Each of a quadcopter's four rotors turns on one of these; that makes 2,000,000 a year. All heights are from the shaft's lower end, in mm.

At the bottom it carries a plastic gear wheel: hub 3.6 high, bore 2.15, with a recess 3.3 across and 0.6 deep in its underside. Two bronze bushes, bore 2.0, sit from 3.75 to 6.25 and from 13.3 to 15.8. Above them a plastic propeller hub has a blind bore of 1.675 from 15.95 to 21; it is pressed on until the shaft bottoms, which sets the end play. The shaft with its wheel goes up through the bushes from below. In flight the rotor pulls up with 0.37 N at 6,500 rpm. Blocked, it passes 14 mN m from wheel to hub. Neither plastic part may slip or pull off. Air is damp at times and nothing is sealed.

The shaft enters from below, so it gets thinner upward: 2.2 mm for the wheel, 1.96 mm in the bushes, 1.7 mm for the hub. Short tapers join the steps and guide each part on.

A head 3.2 mm across and 0.6 mm high fills the wheel's recess, so lift pulls on the head and not only on the press fit. A head on a stepped pin at two million a year is work for cold heading, from 304 stainless wire, which needs no plating against damp.

The two press seats are then knurled to bite into the plastic against 14 mN m. The program draws them plain; their diamond knurls must stand 0.06 mm a side over the 2.2 and 1.7 mm. That makes the upper one 1.82 mm across, which still passes the bushes. The journal is ground; it has 0.04 mm of play in the bushes. The tip is ground too, because the 20.4 mm from the head's upper face, where the wheel sits, to the tip sets the end play.

Strength isn't critical: 14 mN m in the 1.7 mm end gives 16T/πd³ = 15 MPa.

The part in build123d (millimetres):

```python
"""Rotor shaft. Its lower end is z = 0; WHEEL_Z, POD_H, BUSH_Z and HUB_FOOT are counted from 1.3 below that."""

from build123d import *

END_PLAY = 0.15  # each side of a shaft or blade
POD_H = 17
WHEEL_Z = 1.3
WHEEL_HUB_L = 3.6
SHAFT_D, SHAFT_SEAT_D, SHAFT_END_D, SHAFT_HEAD_D, SHAFT_HEAD_H, SHAFT_L = 1.96, 2.2, 1.7, 3.2, 0.6, 21
BUSH_L = 2.5
BUSH_Z = (WHEEL_Z + WHEEL_HUB_L + END_PLAY, POD_H + 0.1 - BUSH_L)
HUB_FOOT = BUSH_Z[1] + BUSH_L + END_PLAY
SHAFT_STEPS = (WHEEL_HUB_L - 0.3, HUB_FOOT - WHEEL_Z)  # ends of the wheel's seat and of the journal
SHAFT_PROFILE = [(0, 0), (SHAFT_HEAD_D / 2 - 0.2, 0), (SHAFT_HEAD_D / 2, 0.2), (SHAFT_HEAD_D / 2, SHAFT_HEAD_H), (SHAFT_SEAT_D / 2, SHAFT_HEAD_H),
                 (SHAFT_SEAT_D / 2, SHAFT_STEPS[0]), (SHAFT_D / 2, SHAFT_STEPS[0] + 0.3), (SHAFT_D / 2, SHAFT_STEPS[1] - 0.3), (SHAFT_END_D / 2, SHAFT_STEPS[1]),
                 (SHAFT_END_D / 2, SHAFT_L - 0.3), (SHAFT_END_D / 2 - 0.2, SHAFT_L), (0, SHAFT_L)]

with BuildPart() as shaft:
    with BuildSketch(Plane.XZ):
        Polygon(*SHAFT_PROFILE, align=None)
    revolve(axis=Axis.Z)

result = shaft.part
```
